A robot's stand needs a foot that spreads its load into a concrete floor through M24 chemical anchors with washers 56 mm across and 4 mm thick. A round steel column, 508 mm outside with a 12.5 mm wall, stands on the foot's centre and brings down 15 kN of weight and up to 20 kN m of overturning from any direction, and as the robot swings it twists the foot about the column's axis with up to 11 kN m; cables from a floor duct must be able to rise inside it. The foot may cover 1,200 × 1,200 mm, the anchor holes are drilled on site with the stand in place, oil and metal dust lie about, and 3,000 are needed a year.

The moment can come from any side, so the plate is a disc, 1,080 mm across, with its anchors evenly round it. Eight on a 980 mm circle see 4 × 20 / (8 × 0.98) = 10 kN each at most.

Between column and anchor the plate is a 236 mm cantilever. Taking 200 mm of width per anchor, 30 mm of thickness gives 10,200 × 236 / (200 × 30² / 6) = 80 MPa, about a third of the yield of S235.

The anchor holes are 32 mm. The 28 mm drill for an M24 anchor passes through with 2 mm to spare all round, which covers the taper of the cut, and the 56 mm washer still bears all round. The hole also has to stay narrower than the 36 mm nut, or the washer must bridge it. Tightened to 150 N m, an anchor pulls about 150 / (0.2 × 0.024) = 31,000 N. In a 38 mm hole that would act on a lever of 4.4 mm from the middle of the nut's face to the hole's edge, and put 31,000 × 4.4 / (2π) / (15.5 × 4² / 6) = 525 MPa in the 4 mm washer, which would dish and let the anchor go slack. At 32 mm the lever is 1.4 mm and the stress 167 MPa, under the 235 MPa at which mild steel yields.

The twist puts 11 / (8 × 0.49) = 2.8 kN across each anchor, and the rods have 4 mm of play all round. The gaps are therefore filled with the anchors' own mortar before the washers go on. The model below is of the plate alone, without the mortar.

The 440 mm centre hole leaves the cables free and keeps a ledge of 21.5 mm inside the pipe.

Plasma cuts the outline and all the holes in one setting. None of them needs a closer fit, so nothing is machined.

CAD program (CadQuery, mm):

```python
"""Floor plate."""

import cadquery as cq

RISER_PLATE = 30
FLOOR_PLATE_D = 1080
ANCHORS = (490, 0, 360, 8)  # radius, first angle, sweep, count
RISER_HOLE = 440
# the anchor holes pass a 28 mm drill, and are narrower than the 36 mm nut
ANCHOR_HOLE = 32

result = (
    cq.Workplane("XY")
    .circle(FLOOR_PLATE_D / 2)
    .circle(RISER_HOLE / 2)  # cable way
    .extrude(RISER_PLATE)
    .faces(">Z")
    .workplane(origin=(0, 0, RISER_PLATE))
    .polarArray(*ANCHORS)
    .hole(ANCHOR_HOLE)
)
```
